The platform is tied to the ship's deck by hooks on round bars, which sit inside its top rail. I need the piece that holds one end of a bar; two of them carry each bar, 120 mm apart.

The rail is a rolled steel channel, open outward: 124 mm high inside and 52 mm from the web's inner face to the flange edges. The bar is 25 mm thick. Its axis lies at mid-height, 43 mm from the web, so that a hook fits behind it. Your piece mustn't stand out past the flanges. A lashing pulls 20 kN, mostly downward, and the hook may slide right up against one end. Salt water all year. We need 160 a year.

With the hook at one end, this piece takes nearly the full 20 kN. I laser-cut it from 10 mm S355 and weld it into the channel. The web edge is 107 mm long, so bending there is 20 kN × 43 mm / 19.1 cm³ = 45 MPa, even without help from the flanges.

It is 123 mm high, which leaves 1 mm to slip it into the 124 mm channel, and 52 mm deep, flush with the flanges. Both inner corners are cut off by 8 mm to clear the channel's rolled root.

The bar's hole is 25.6 mm wide and centred 43 mm from the web. It therefore breaks through the front edge, but the mouth is only 18 mm wide. The 25 mm bar goes in from the end and can't come out forwards, and its weld can be reached from outside.

The model, in CadQuery:

```python
"""Lashing rib."""

import cadquery as cq

RAIL_H, RAIL_D, RAIL_T = 140, 60, 8
RIB_T = 10
RIB_PLAY = 1
RIB_SNIPE = 8
LASH_HOLE = 25.6
LASH_OUT = 9

RIB_H, RIB_D = RAIL_H - 2 * RAIL_T - RIB_PLAY, RAIL_D - RAIL_T

# Stands in the top rail, sniped at its root
result = (
    cq.Workplane("XY")
    .box(RIB_D, RIB_H, RIB_T, centered=(False, True, False))
    .edges("|Z and <X")
    .chamfer(RIB_SNIPE)
    .faces(">Z")
    .workplane(origin=(RIB_D - LASH_OUT, 0, 0))
    .hole(LASH_HOLE)
)
```
